We need the outer ring of a needle bearing, 1,000,000 a year. Measure lengths from the face that the fitting tool presses.

- Housing: the ring is pressed in; design it as seated in a 25.976 mm gauge. Overall width 20 mm, up to 0.2 under.
- Needles: 22, each 2 mm across and 15.8 long with 0.3 mm end radii, on a 22.03 mm pitch circle. They roll on this part.
- Cage: 18 mm long, centred at 10.3 mm, outside diameter 22.6. Its flat end faces start at 21.2 mm diameter. It needs 0.2 to 0.6 mm of total end float; needles move another 0.1 mm each way in it.
- Shaft: 20 mm, never to be touched.

Cage and needles enter together from one end and must then be captive for good. A shock puts 6,020 N on one needle. The needle track may vary by only 0.02 mm on diameter, yet our hardening moves thin rings by 0.1 mm or more. It works in gear oil.

A million rings with a hard track and a closed end suit a cup drawn from 1.1 mm strip. I use 16MnCr5: it draws while soft, then takes a hard case over a tough core.

The needles' outer edges set the track at 22.03 + 2 = 24.03 mm, so the wall is 0.973 mm thick. Hardening can't hold 0.02 mm, so the track is ground afterwards.

The pierced bottom is the first stop, 1.1 mm thick. The other end is a lip, folded inward once the cage is in. It is thinned to 0.5 mm so that folding doesn't bulge the track, with a 0.75 mm inside radius to ease the bend. Left hard, it would crack in the fold, so the lip alone is annealed by induction after hardening and before grinding; the track must stay hard up to 18.2 mm. The stops are 18.4 mm apart, which gives 0.4 mm of float. Both have 20.5 mm bores: 0.25 mm clear of the shaft a side, and covering the cage's whole flat face.

At full float and play a needle bears up to 18.2 mm. The track runs to 18.5 mm before the wall steps down to the lip.

The model, in OpenSCAD:

```openscad
// Cup. The wall's inside is the raceway. The first flange lies on z = 0 and takes the fitting mandrel; the lip is folded after filling.

$fn = 96;

SHAFT_D = 20;  // runs on a hardened shaft, h5
OUTER_D = 26;  // housing bore, N6 in steel and R6 in aluminium
WIDTH = 20;  // may be 0.2 under
RADIAL_PLAY = 0.03;  // makes the bore under the needles F8
SEAT_D = OUTER_D - 0.024;  // the low limit of N6, which is the standard's ring gauge
NEEDLE_D = 2;
PITCH_R = (SHAFT_D + RADIAL_PLAY + NEEDLE_D) / 2;
CUP_T = 1.1;  // strip and first flange; the wall is ironed and ground to just under 1
FLANGE_BORE = 20.5;  // of flange and lip, which stop the cage
FLANGE_R = 1.6;  // outside of the drawn corner
LIP_T = 0.5;  // thinned, so that it folds without bulging the raceway
LIP_R = 2.5 * LIP_T;  // outside of the fold; the steel bears 1.5 thicknesses inside
RACE_END = 18.5;  // the wall steps down to the lip from here, 0.3 past the furthest that a needle bears
STEP_L = 0.2;
RACE_R = PITCH_R + NEEDLE_D / 2;
RELIEF_R = SEAT_D / 2 - LIP_T;
RELIEF_Z = RACE_END + STEP_L;

outer_r = SEAT_D / 2;
bore_r = FLANGE_BORE / 2;
lip_z = WIDTH - LIP_T;
flange_in_r = FLANGE_R - CUP_T;
lip_in_r = LIP_R - LIP_T;

// Points of an arc about c, from angle a0 to a1
function arc(c, r, a0, a1, n = 24) =
    [for (i = [0 : n]) let (a = a0 + (a1 - a0) * i / n) c + r * [cos(a), sin(a)]];

module cup() {
    rotate_extrude()
        polygon(concat(
            [[bore_r, 0]],
            arc([outer_r - FLANGE_R, FLANGE_R], FLANGE_R, -90, 0),
            arc([outer_r - LIP_R, WIDTH - LIP_R], LIP_R, 0, 90),
            [[bore_r, WIDTH], [bore_r, lip_z]],
            arc([RELIEF_R - lip_in_r, lip_z - lip_in_r], lip_in_r, 90, 0),
            [[RELIEF_R, RELIEF_Z], [RACE_R, RACE_END]],
            arc([RACE_R - flange_in_r, CUP_T + flange_in_r], flange_in_r, 0, -90),
            [[bore_r, CUP_T]]
        ));
}

cup();
```
